A conveyor hangs between a wheeled stand's rails; this is the left one, seen from the front. Lengths run from the front cross member's back, heights from the rail's underside.

- Butt against that 40 mm high member, flush underneath. The rear member meets the rail's inner side from 988 to 1,018 mm.
- Corner angles lie on the inner side, with 5 mm holes at 18 mm (10 high), 38 (20), 950 (20) and 970 (30).
- M8 screws enter from below on the centre line: a corner strap at 18 mm, conveyor hangers at 220 and 483, a leg sleeve at 1,003.
- Each hanger pulls down with 150 N. The legs stand 50 mm ahead of the datum and at 1,038 mm.
- The conveyor's prop may twist the rear corner with 37 N m.
- The conveyor's side passes 16 mm inward of the screw line.
- Indoors, some oil; 300 a year.

The rail is a beam between two legs, with its load hung underneath and little room towards the conveyor. I use 30 x 40 x 2 mm S355 tube, sawn to 1,018 mm, drilled in a jig and powder coated. Its 30 mm width leaves 1 mm to the conveyor, and its height matches the front member.

The front leg carries 150 × (818 + 555) / 1,088 = 189 N. From weight alone, the rear hanger's moment is 189 × 0.533 − 150 × 0.263 = 61 N m. Over the 2.2 cm³ left at the screw hole that is 28 MPa.

A 2 mm wall gives an M8 thread under two turns, so the four screws go into rivet nuts. Their 11.2 mm holes leave room for the coat around an 11 mm nut, and are countersunk so that hangers seat flat.

The angles are riveted. If the two rear rivets, 22.4 mm apart, took the whole twist, each would carry 37 / 0.0224 = 1.65 kN, or 172 MPa of bearing on the wall.

CAD program (CadQuery, mm):

```python
"""Left rail.

The origin is on the tube's axis, 494 mm behind the front cross member's back and 20 mm above the underside.
x runs to the rear and z up; the inner side faces -y.
"""

import cadquery as cq

RIVET_HOLE = 5
RIVNUT_D = 11
RIVNUT_HEAD = 12
COAT = 0.2  # room for the powder coat
WALL, INSIDE_R = 2, 1
RAIL_W, RAIL_H = 30, 40
INNER_X = 494
MEMBER_X, OUTER_X = INNER_X + RAIL_W / 2, INNER_X + RAIL_W
RIVETS_A = [(18, 10), (38, 0)]  # from the corner, and above the middle at the rear, below it at the front
STRAP_PITCH = 33
HANGER_XS = (-274, -11)


def tube(w, h, start, end, plane="XY", wall=WALL):
    profile = cq.Workplane(plane).workplane(offset=start)
    length = end - start
    outside = profile.rect(w, h).extrude(length).edges("|X").fillet(wall + INSIDE_R)
    inside = profile.rect(w - 2 * wall, h - 2 * wall).extrude(length).edges("|X").fillet(INSIDE_R)
    return outside.cut(inside)


RAIL_NUTS = [(x, 0) for x in (STRAP_PITCH - MEMBER_X, *HANGER_XS, MEMBER_X)]
RAIL_RIVETS = [(e * (INNER_X - d), e * z) for e in (1, -1) for d, z in RIVETS_A]

rail = tube(RAIL_W, RAIL_H, -INNER_X, OUTER_X, "YZ")
rail = (
    rail.faces("<Z")
    .workplane(origin=(0, 0, 0))
    .pushPoints(RAIL_NUTS)
    .cskHole(RIVNUT_D + COAT, RIVNUT_HEAD + COAT, 90, depth=4 * WALL)
)
rail = (
    rail.faces("<Y")
    .workplane(origin=(0, 0, 0))
    .pushPoints(RAIL_RIVETS)
    .hole(RIVET_HOLE, depth=3 * WALL)
)

result = rail
```
